A spraying drone has two identical horizontal beams that cross one above the other; each carries two opposite folding arms. Measured from mid-length, each beam sits in two 14 mm thick seats with 40.1 mm bores, centred at ±64 mm, and ends on shoulders at ±372 mm inside the arm joints, whose 40.1 mm sockets start at ±335 mm. An M4 screw locates each joint from above at ±350 mm. Another locates each seat horizontally at ±64 mm, from opposite sides on the upper and lower beam. At each side, a 13 mm harness with 16 x 8 mm plugs drops in from above, 43 mm out, through an edge liner that takes 1.3 mm all round, and runs outward inside. Tank hangers clamp it at ±252 mm. Each arm lifts 214 N at 860 mm; a drifting landing bends it at a seat with 290 N m. Wet outdoor use; 240 a year.

The sockets call for a 40 mm round section, and the harness for a hollow one. I take 6061-T6 tube with a 1.5 mm wall, sawn to 744 mm and anodised.

The cable openings are 32 x 16 mm with 4 mm corners, from 22 to 54 mm out, in the top wall only. That passes the plugs inside the liner and stays 3 mm clear of the seats. It is also the weakest section: 214 N x 796 mm is 170 N m, which gives about 153 MPa at the opening's edge. The landing's 290 N m gives about 260 MPa, close to the yield of 276 MPa, and is to be tested.

The 4.2 mm seat holes go through both side walls, so one part serves as upper or lower beam. They lie near the neutral axis, where bending hardly loads them. Openings and locating holes are cut in one set-up, which keeps the two arms level with each other.

The model, in build123d:

```python
"""Centre tube."""

import math
from build123d import *

def tan(angle):
    return math.tan(math.radians(angle))


UP = (Align.CENTER, Align.CENTER, Align.MIN)
TUBE_D, TUBE_WALL = 40, 1.5
SEAT_R = 64
WAY_R, WAY_L, WAY_W, WAY_CORNER = 38, 32, 16, 4  # cable ways in the centre tubes
FOLD_R = 380
FOLD_WALL = 8
FOLD_KEY = 30


def hole(at, along, d, depth, point=False):
    """A drilled hole that starts at a point; a blind one may end in the drill's point."""
    with BuildPart(mode=Mode.PRIVATE) as drill:
        with Locations(Plane(at, z_dir=along)):
            Cylinder(d / 2, depth, align=UP)
            if point:
                with Locations((0, 0, depth)):
                    Cone(d / 2, 0, d / 2 * tan(20), align=UP)
    return drill.part


def cable_ways():
    with BuildSketch(mode=Mode.PRIVATE) as ways:
        with PolarLocations(WAY_R, 2):
            RectangleRounded(WAY_L, WAY_W, WAY_CORNER)
    return ways.sketch


CENTRE_TUBE_END = FOLD_R - FOLD_WALL

with BuildPart() as tube:
    with BuildSketch(Plane.YZ):
        Circle(TUBE_D / 2)
        Circle(TUBE_D / 2 - TUBE_WALL, mode=Mode.SUBTRACT)
    extrude(amount=CENTRE_TUBE_END, both=True)
    extrude(cable_ways(), amount=TUBE_D, mode=Mode.SUBTRACT)
    for x in (FOLD_KEY - FOLD_R, FOLD_R - FOLD_KEY):
        add(hole((x, 0, 0), (0, 0, 1), 4.2, TUBE_D), mode=Mode.SUBTRACT)
    for x in (-SEAT_R, SEAT_R):
        add(hole((x, -TUBE_D / 2, 0), (0, 1, 0), 4.2, TUBE_D), mode=Mode.SUBTRACT)

result = tube.part
```
